- Body of a key-ring carabiner with a lamp in one end; 100,000 a year, brightly coloured, carried among keys.
- Datum: lamp centre, middle plane, x lengthwise.
- Lamp: two 30 mm round shells clamp a 2.2 mm lip; their posts reach radius 13.65. An 8 mm wide hood leaves at 213°.
- Gate: 8 mm bar on a 2.5 mm rivet at (16.2, 18.8), its axis 0.5 mm windowward of the rivet, its ends 4 mm behind and 28.5 mm past it, lying at −6° when shut. Its hinge slot is 2.35 mm wide, with the floor 4 mm past the rivet. Its end slot is 3.6 mm wide; the 45° floor passes 27 mm along and 4.3 mm windowward of the rivet.
- The body stops the gate shut and 45° inward.
- A sprung finger, tip radius 0.73 mm, pushes with up to 28 N at 1.2 mm along and 3.2 mm windowward of the rivet, and rocks 62°.
- Admits 7 mm rings; holds 100 N lengthwise.
- Opens 26 mm crown caps: 250 N at the skirt, 60 N by hand.
- Room: 90 x 45 mm.

Strength, low mass and a dyed surface point to aluminium 6061-T6, forged, aged, milled where it fits, and anodised.

The land is 5 mm thick and the spine 7.5 mm deep. The weakest section for hanging is the ring beside the window: 100 N x 21 mm over about 14 mm³ gives 150 MPa, a little over half of yield.

The opener is at the far end. Tooth and horn are 13.3 mm apart and the horn is 61 mm from the lamp's centre, so 250 N needs 55 N by hand. A round hollow behind the tooth hooks it under the skirt.

Lug and nose are milled to 2.2 mm. The lug ends 3.3 mm past the rivet, clear of the slot's floor. Its detent is an open vee with a 0.75 mm root radius, so the finger can rock; 1.25 mm of metal remains at the 2.6 mm rivet hole. Chamfers on the nose lead the gate's slot in. A milled flat on the lamp ring stops the open gate.

The part in CadQuery (millimetres):

```python
"""Frame."""

import cadquery as cq
from math import copysign, cos, radians, sin, tan

PIVOT, GATE_ANGLE = (16.2, 18.8), -6
GATE_D = 8
GATE_V = -0.5  # the bar's axis, beside the rivet
SWING, STOP_FROM, STOP_TO = 45, 3, 9  # until the bar lies on a milled flat of the lamp ring
LEAD_IN = 0.5
LEAD_IN_END = -5.3
CATCH, CATCH_ANGLE = (27, -4.3), 45  # a point on the nose's slanted face, and its slope
RIVET_HOLE = 2.6
GATE_PLACE = cq.Location((*PIVOT, 0), (0, 0, 1), GATE_ANGLE)
OPEN_GATE_PLACE = cq.Location((*PIVOT, 0), (0, 0, 1), GATE_ANGLE - SWING)


def on_gate(u, v):
    return (GATE_PLACE * cq.Location((u, v, 0))).toTuple()[0][:2]


def on_open_gate(u, inward=0):
    """A point on the window side of the fully open gate, or so far inside it."""
    return (OPEN_GATE_PLACE * cq.Location((u, GATE_V - GATE_D / 2 + inward, 0))).toTuple()[0][:2]


def polar(r, angle, start=(0, 0)):
    return start[0] + r * cos(radians(angle)), start[1] + r * sin(radians(angle))


def catch_u(v):
    return CATCH[0] - (v - CATCH[1]) / tan(radians(CATCH_ANGLE))


CATCH_LINE = [(catch_u(v), v) for v in (4, -7)]  # where nose and slot floor meet, run out past both
FRAME_T, RING_T, WEB_T = 5, 3.4, 2.2  # land; lamp ring; lug, nose and lip
FORGE_DRAFT, BEVEL, LAND_END_SLOPE = 5, 0.8, 35
STOCK, BORE_STOCK = 0.5, 1.5  # left by the forge for the mill
SEAT_D, SEAT_BEVEL_D = 30.3, 33.2
LIP_D = 28
LUG_STEP_AT, LUG_STEP_R, NOSE_STEP = (17.5, 24), 10.5, 29.3
NOSE_FIELD = 12  # a square that takes in the whole nose
LUG_FRONT, LUG_TOP, LUG_UNDER = 3.3, 3.2, -4.6
DETENT, DETENT_R, DETENT_RISE, DETENT_FALL, DETENT_LIP = (1.2, -3.2), 0.75, 35, 43, 1.4  # leaves 1.25 of metal at the rivet's hole
HOLLOW_AT, HOLLOW_R = (48.6, -10.1), 3.1  # hooks the tooth under the cap's skirt
OUTLINE = [  # corners: x, y, radius
    (-17.3, 27.7, 22), (-17.3, -17.5, 18),  # round the lamp
    (49.1, -14, 0.65), (44.6, -10.4, 2.6), (49.5, -3.8, 11), (58.4, -3.8, 5), (61.4, -8.6, 0.6),  # tooth to horn, for a 26 mm crown cap
    (62.7, -3, 24), (62.7, 14.6, 16),  # hook
    (*on_gate(catch_u(2.1) - STOCK, 2.1), 1.2), (*on_gate(catch_u(-5.6) - STOCK, -5.6), 1.2),  # nose
    (52.3, 8.6, 5), (54.4, 3.2, 1.5), (44.3, 0.6, 19), (38.9, -7, 1.5), (18.1, -8.1, 1.5),  # window
    (*on_open_gate(14.1, 0.8), 19.5), (*on_open_gate(1.2), 0.8),  # lamp ring, which stops the open gate
    (*on_gate(LUG_FRONT + STOCK, LUG_UNDER), 1.5), (*on_gate(LUG_FRONT + STOCK, LUG_TOP), 1.5),  # lug
]
THIN_RING = [(-20, 14.5), (-20, -20), (6.6, -20), (6.6, 0), (0, 5)]  # takes in the thin part of the lamp ring
LAMP_ANGLE, LAMP_D = 213, 30
HOOD_W = 8
HOOD_PLAY = 0.3
LAMP_PLACE = cq.Location((0, 0, 0), (0, 0, 1), LAMP_ANGLE)


def corner_directions(corners):
    """Each corner's point, with the directions of the outline before and after it."""
    points = [cq.Vector(c[0], c[1], 0) for c in corners]
    return [
        (here, (here - before).normalized(), (after - here).normalized())
        for before, here, after in zip(points[-1:] + points[:-1], points, points[1:] + points[:1])
    ]


def rounded(corners):
    """A closed wire from corners (x, y, radius)."""
    arcs = []
    for (here, a, b), corner in zip(corner_directions(corners), corners):
        radius, half = corner[2], a.getAngle(b) / 2
        reach = radius * tan(half)
        middle = here + (b - a).normalized() * (radius / cos(half) - radius)
        arcs.append((here - a * reach, middle, here + b * reach, radius))
    edges = []
    for previous, (start, middle, end, radius) in zip(arcs[-1:] + arcs[:-1], arcs):
        edges.append(cq.Edge.makeLine(previous[2], start))
        if radius > 0:
            edges.append(cq.Edge.makeThreePointArc(start, middle, end))
    return cq.Wire.assembleEdges(edges)


def inset(corners, by):
    """The corners of an anticlockwise outline, moved inward."""
    moved = []
    for (here, a, b), corner in zip(corner_directions(corners), corners):
        along = a + b
        here = here + cq.Vector(-along.y, along.x, 0) * (by / (1 + a.dot(b)))
        moved.append((here.x, here.y, max(corner[2] - copysign(by, a.cross(b).z), 0.1)))
    return moved


def lug_profile():
    """Corners (u, v) of the lug's end, from the top down: the eye, the detent's vee and its lip."""
    half, middle = (DETENT_RISE + DETENT_FALL) / 2, (DETENT_RISE - DETENT_FALL) / 2
    root = polar(-DETENT_R / sin(radians(half)), middle, DETENT)
    eye = polar((LUG_FRONT - root[0]) / cos(radians(DETENT_RISE)), DETENT_RISE, root)
    lip = polar(DETENT_LIP, -DETENT_FALL, root)
    under = polar((lip[1] - LUG_UNDER + STOCK) / cos(radians(DETENT_FALL)), 270 - DETENT_FALL, lip)
    return [(LUG_FRONT, LUG_TOP + STOCK), eye, root, lip, under]


def nose_field(step, z):
    """The square over the nose, ending at step along the gate, at height z."""
    return (
        cq.Workplane(cq.Plane(GATE_PLACE))
        .workplane(offset=z)
        .moveTo(step - NOSE_FIELD / 2, 0)
        .rect(NOSE_FIELD, NOSE_FIELD)
    )


def frame_forging():
    lean = RING_T / 2 * tan(radians(FORGE_DRAFT))
    levels = [(0, 0), (RING_T / 2, lean), (FRAME_T / 2, lean + BEVEL)]
    sections = [rounded(inset(OUTLINE, by)).moved(cq.Location((0, 0, z))) for z, by in levels]
    half = cq.Workplane(obj=cq.Solid.makeLoft(sections, True))
    # the land stops short of the lamp ring and the nose
    thin_ring = (
        cq.Workplane("XY", origin=(0, 0, RING_T / 2))
        .polyline(THIN_RING)
        .close()
        .extrude(FRAME_T / 2, taper=-LAND_END_SLOPE)
    )
    thin_nose = nose_field(NOSE_STEP - lean, RING_T / 2).extrude(FRAME_T / 2, taper=-LAND_END_SLOPE)
    # the pierced bore, with a wide bevel round it
    bore = (
        cq.Workplane("XZ")
        .polyline([
            (0, 0), (LIP_D / 2 - BORE_STOCK, 0), (LIP_D / 2 - BORE_STOCK + 2 * lean, RING_T / 2), (SEAT_D / 2 - STOCK, RING_T / 2),
            (SEAT_BEVEL_D / 2, FRAME_T / 2), (SEAT_BEVEL_D / 2, FRAME_T), (0, FRAME_T),
        ])
        .close()
        .revolve(360, (0, 0, 0), (0, 1, 0))
    )
    half = half.cut(thin_ring).cut(thin_nose).cut(bore)
    return half.union(half.mirror("XY"))  # the rear face is like the front


frame = frame_forging()

# lamp seat, and the cheeks of lug and nose
cheeks = (
    cq.Workplane("XY", origin=(0, 0, WEB_T / 2))
    .circle(SEAT_D / 2)
    .extrude(FRAME_T)
    .union(cq.Workplane("XY", origin=(*LUG_STEP_AT, WEB_T / 2)).circle(LUG_STEP_R).extrude(FRAME_T))
    .union(nose_field(NOSE_STEP, WEB_T / 2).extrude(FRAME_T))
)
frame = frame.cut(cheeks).cut(cheeks.mirror("XY"))

# bore of the lip, the gate's open stop, hollow of the tooth, gap for the hood, hinge hole, and the ends of lug and nose
lip_bore = cq.Workplane("XY").circle(LIP_D / 2).extrude(FRAME_T, both=True)
open_stop = (
    cq.Workplane(cq.Plane(OPEN_GATE_PLACE))
    .moveTo((STOP_FROM + STOP_TO) / 2, GATE_V - GATE_D / 2 + DETENT_R)
    .slot2D(STOP_TO - STOP_FROM + 2 * DETENT_R, 2 * DETENT_R)
    .extrude(FRAME_T, both=True)
)
hollow = cq.Workplane("XY").moveTo(*HOLLOW_AT).circle(HOLLOW_R).extrude(FRAME_T, both=True)
hood_gap = (
    cq.Workplane(cq.Plane(LAMP_PLACE))
    .moveTo(LAMP_D / 2, 0)
    .rect(LAMP_D, HOOD_W + HOOD_PLAY)
    .extrude(FRAME_T, both=True)
)
hinge_hole = cq.Workplane("XY").moveTo(*PIVOT).circle(RIVET_HOLE / 2).extrude(FRAME_T, both=True)
top, eye, root, lip, under = lug_profile()
lug_corners = [
    (top, 0), (eye, 0), (root, DETENT_R), (lip, 0), (under, 0),
    ((2 * LUG_FRONT, under[1]), 0), ((2 * LUG_FRONT, top[1]), 0),
]
lug_end = (
    cq.Workplane("XY")
    .add(rounded([(*on_gate(*point), radius) for point, radius in lug_corners]))
    .toPending()
    .extrude(FRAME_T, both=True)
)
nose_end = (
    cq.Workplane(cq.Plane(GATE_PLACE))
    .polyline([*CATCH_LINE, (CATCH_LINE[0][0], CATCH_LINE[1][1])])
    .close()
    .extrude(FRAME_T, both=True)
)
for tool in (lip_bore, open_stop, hollow, hood_gap, hinge_hole, lug_end, nose_end):
    frame = frame.cut(tool)

# lead-in on both cheeks of the nose
end = (*on_gate(catch_u(LEAD_IN_END), LEAD_IN_END), 0)
lead_in = (
    cq.Workplane(cq.Plane(origin=end, xDir=(0, 0, 1), normal=(*polar(1, GATE_ANGLE + 180 - CATCH_ANGLE), 0)))
    .pushPoints([(-WEB_T / 2, 0), (WEB_T / 2, 0)])
    .polygon(4, 2 * LEAD_IN)
    .extrude(NOSE_FIELD)
)

result = frame.cut(lead_in)
```
